- One finger of a small robot gripper; its opposite number is the mirror image. Two a year.
- Datum: the inner pivot, on the jaw's lower face. The gripper's mid-plane, where the jaws meet, is 5.5 mm inboard.
- Inner pivot: a lever 4.6 mm thick with a 5 mm hole, on the upper face only.
- Outer pivot, 23 mm outboard: two links 3.2 mm thick with 5 mm holes, one above and one below, 3.4 mm apart.
- Lever and links are retained by three washer-head tapping screws, 2.2 x 4.5 mm, with heads 6.5 mm across.
- Lever and links keep the jaw parallel to itself as it swings.
- A rubber pad, 27 x 12 x 1 mm, faces the other jaw.
- It holds flat objects up to 40 mm wide and thin round rods, 50 g in all.
- Grip: up to 12 N when the servo stalls.
- The pivots' play lets the tips spread under load.

Posts, plate and pad backing in one piece, for two a year, call for printing. PA12 is tough and slides well enough for such slow, lightly loaded pivots.

The plate is 3 mm thick, which leaves 0.2 mm to the link on each side. The pivots are 4.7 mm posts printed on it, since 0.3 mm of play is the least in which printed pivots turn. Each post is 0.4 mm longer than its lever or link is thick, so a screw head on top retains it without clamping. The posts have 1.7 mm pilot holes for the 2.2 mm tapping screws. These need their 6.5 mm washer heads: an ordinary pan head, about 4 mm across, would slip through the 5 mm holes.

A backing 27 x 12 mm carries the rubber. It is toed in by 1.5°, so the pads touch at the tips first and come parallel when the grip has taken up the play.

Farther out, 42 mm from the pivots, a half-round notch of 4 mm radius forms a round eye with the other jaw, for rods from 8 mm up. Thinner rods would lie loose in it and are held between the pads. The jaw tapers to its tip at 49 mm, and a window takes out weight.

The part in FreeCAD (millimetres):

```python
"""Idle jaw."""

import FreeCAD as App
import Part
from FreeCAD import Vector
from math import cos, radians, sin

PLAY = 0.1
MODULE = 0.8
SECTOR_TEETH = 38
SECTOR_X = MODULE * SECTOR_TEETH / 2
GRIP_CRANK, GRIP_CRANK_ANGLE, JAW_PINS = 27, 21, 23
CRANK_END = (-GRIP_CRANK * sin(radians(GRIP_CRANK_ANGLE)), GRIP_CRANK * cos(radians(GRIP_CRANK_ANGLE)))
EYE_D = 9
GRIP_PLATE, GRIP_LEVER, SECTOR_FACE, GRIP_PLAY = 3, 3.2, 4.6, 0.2
POST_D = 4.7
POST_PILOT = 1.7
POST, SECTOR_POST = GRIP_LEVER + 2 * GRIP_PLAY, SECTOR_FACE + 2 * GRIP_PLAY
JAW_GAP, JAW_TIP, JAW_EYE_Y, JAW_EYE_D = 0.3, 49, 42, 10
JAW_BACK = [(26.5, 9), (11, 31), (2.5, JAW_TIP)]
JAW_WINDOW = [(2, 9), (19, 9), (5.5, 28), (2, 28)]
PAD_FROM, PAD_TO, PAD_HEIGHT, PAD = 8, 35, 12, 2
PAD_RUBBER, PAD_TOE_IN = 1, 1.5  # the pads come parallel when the grip has taken up the pivots' play
PAD_FACE = App.Placement(
    Vector(PLAY / 2 - SECTOR_X - CRANK_END[0], PAD_TO, GRIP_PLATE / 2),
    App.Rotation(Vector(0, 0, 1), PAD_TOE_IN),
)


def make_prism(points, height):
    corners = [Vector(x, y, 0) for x, y in points]
    return Part.Face(Part.makePolygon(corners + corners[:1])).extrude(Vector(0, 0, height))


def make_slot(length, width, height):
    r = width / 2
    outline = Part.Wire([
        Part.LineSegment(Vector(0, -r, 0), Vector(length, -r, 0)).toShape(),
        Part.Arc(Vector(length, -r, 0), Vector(length + r, 0, 0), Vector(length, r, 0)).toShape(),
        Part.LineSegment(Vector(length, r, 0), Vector(0, r, 0)).toShape(),
        Part.Arc(Vector(0, r, 0), Vector(-r, 0, 0), Vector(0, -r, 0)).toShape(),
    ])
    return Part.Face(outline).extrude(Vector(0, 0, height))


def make_drive_jaw():
    """The opposite jaw, which is mirrored below. The origin is the inner pivot, on the plate's lower face."""
    face, eye = JAW_GAP - SECTOR_X - CRANK_END[0], EYE_D / 2
    part = make_slot(JAW_PINS, EYE_D, GRIP_PLATE)
    part = part.fuse(make_prism(
        [(-eye, 0), (JAW_PINS + eye, 0), *JAW_BACK, (face, JAW_TIP), (face, PAD_FROM)], GRIP_PLATE
    )).removeSplitter()

    window = make_prism(JAW_WINDOW, GRIP_PLATE)
    upright = [e for e in window.Edges if abs(e.Vertexes[0].Z - e.Vertexes[-1].Z) > GRIP_PLATE / 2]
    part = part.cut(window.makeFillet(1, upright))
    part = part.cut(Part.makeCylinder(JAW_EYE_D / 2 - 1, GRIP_PLATE, Vector(face - JAW_GAP, JAW_EYE_Y, 0)))

    pad = Part.makeBox(
        PAD, PAD_TO - PAD_FROM, PAD_HEIGHT,
        Vector(PAD_RUBBER, PAD_FROM - PAD_TO, -PAD_HEIGHT / 2),
    )
    rubber = Part.makeBox(
        PAD, PAD_TO - PAD_FROM + 2 * PAD, PAD_HEIGHT,
        Vector(PAD_RUBBER - PAD, PAD_FROM - PAD_TO - 2 * PAD, -PAD_HEIGHT / 2),
    )
    part = part.fuse(pad.transformed(PAD_FACE.toMatrix())).removeSplitter()
    part = part.cut(rubber.transformed(PAD_FACE.toMatrix()))

    part = part.multiFuse([
        Part.makeCylinder(POST_D / 2, GRIP_PLATE + 2 * POST, Vector(JAW_PINS, 0, -POST)),
        Part.makeCylinder(POST_D / 2, GRIP_PLATE + SECTOR_POST),
    ]).removeSplitter()
    for x in (0, JAW_PINS):
        part = part.cut(Part.makeCylinder(
            POST_PILOT / 2, POST + GRIP_PLATE + SECTOR_POST + 2, Vector(x, 0, -POST - 1)
        ))
    return part.removeSplitter()


result = make_drive_jaw().mirror(Vector(0, 0, 0), Vector(1, 0, 0))
Part.show(result)
```
